In the first axis of a robot arm, a motor pinion drives the hollow input of a reducer through one large wheel, which this is. The pinion has 24 teeth of module 2, is 22 mm wide and runs 100 mm from the axis; the pair must give about 3.2:1. The reducer's input ends in a flat face with a 70 mm pilot, 3 mm high, and six M5 threads on a 96 mm circle. Taking that face as zero, a ball bearing of 65 mm bore and 10 mm width sits from 22 to 32 mm and steadies the wheel. A fixed cable sleeve of 55 mm passes through the middle. Peak torque is 34 N m at up to 1,350 rpm, in oil. Lost motion must stay tiny, because it shows at a camera 1.4 m away. Output is 100 a year.

The distance of 100 mm and a 24-tooth pinion fix 76 teeth, which gives 3.17:1. The tooth force is only 34/0.076 = 450 N, so 20 mm of face width is ample and the pinion overlaps it at both ends. Accuracy and wear decide the material: 16MnCr5, turned, hobbed and case-hardened. Hardening distorts the bearing seat and the recess for the pilot, so these are hard-turned to size after it, with the flanks ground last. Each tooth is 0.05 mm thin, so a pinion made alike gives 0.1 mm of backlash.

The bore is 58 mm, which leaves 1.5 mm round the sleeve. A 70 mm recess centres the wheel on the reducer. The hub carries the 65 mm bearing seat against a 70 mm shoulder. It is far smaller than the tooth roots, so hob and grinding wheel run out freely. The six screw heads sink into counterbores 6 mm deep and leave 14 mm of web under them.

CAD program (CadQuery, mm):

```python
"""A1 centre gear. Z counts from the foot of the robot's base: the reducer's input face, the brief's zero, lies at z = 252."""

import math
import cadquery as cq

CLEARANCE = {3: 3.4, 4: 4.5, 5: 5.5, 6: 6.6, 8: 9, 10: 11, 12: 13.5, 16: 18}
LEAD_IN = 0.5

A1_WHEEL = module, teeth, start, end = 2, 76, 252, 272
BACKLASH = 0.025  # of the module, off each wheel, whose flanks are ground after hardening: 0.05 of lost motion at full reach from A1
HUB_BEARING_Z = 274
CENTRE_GEAR_WEB, CENTRE_GEAR_BORE, CENTRE_GEAR_PILOT, CENTRE_GEAR_HUB = 14, 58, 70, 65


def turned(*points):
    """A solid of revolution about Z, from the corners (r, z) of its section."""
    return cq.Workplane("XZ").polyline(points).close().revolve(360, (0, 0, 0), (0, 1, 0))


def gear_outline(gear):
    """Involute teeth of 20 degrees; a tooth stands on +X."""
    module, teeth, start, end = gear
    pitch_r, angle = module * teeth / 2, math.radians(20)
    base_r, root_r, tip_r = pitch_r * math.cos(angle), pitch_r - 1.25 * module, pitch_r + module

    def spot(r, side, middle):
        pressure = math.acos(min(base_r / r, 1))
        half = (math.pi / 2 - BACKLASH) / teeth + math.tan(angle) - angle - math.tan(pressure) + pressure
        return r * math.cos(middle + side * half), r * math.sin(middle + side * half)

    flank_r, step = root_r + (tip_r - root_r) * 0.4, math.tau / teeth
    outline = cq.Workplane("XY", origin=(0, 0, start)).moveTo(*spot(root_r, -1, 0))
    for k in range(teeth):
        middle = k * step
        if k > 0:
            outline = outline.lineTo(*spot(root_r, -1, middle))
        outline = (
            outline.threePointArc(spot(flank_r, -1, middle), spot(tip_r, -1, middle))
            .lineTo(*spot(tip_r, 1, middle))
            .threePointArc(spot(flank_r, 1, middle), spot(root_r, 1, middle))
        )
    return outline.close()


CENTRE_GEAR_OUTSIDE = ((35, end), (35, HUB_BEARING_Z), (CENTRE_GEAR_HUB / 2 + 0.005, HUB_BEARING_Z),
                       (CENTRE_GEAR_HUB / 2 + 0.005, HUB_BEARING_Z + 8.5), (CENTRE_GEAR_HUB / 2 - 0.5, HUB_BEARING_Z + 9.5))
CENTRE_GEAR_INSIDE = ((CENTRE_GEAR_PILOT / 2 + LEAD_IN, start), (CENTRE_GEAR_PILOT / 2, start + LEAD_IN), (CENTRE_GEAR_PILOT / 2, start + 4),
                      (CENTRE_GEAR_BORE / 2, start + 4), (CENTRE_GEAR_BORE / 2, HUB_BEARING_Z + 9.5))

hub = turned((0, end), *CENTRE_GEAR_OUTSIDE, (0, HUB_BEARING_Z + 9.5))
bore = turned((0, start), *CENTRE_GEAR_INSIDE, (0, HUB_BEARING_Z + 9.5))

result = (
    gear_outline(A1_WHEEL)
    .extrude(end - start)
    .union(hub)
    .cut(bore)
    .copyWorkplane(cq.Workplane("XY", origin=(0, 0, end)))
    .polarArray(96 / 2, 0, 360, 6)
    .cboreHole(CLEARANCE[5], 10, end - start - CENTRE_GEAR_WEB)
)
```
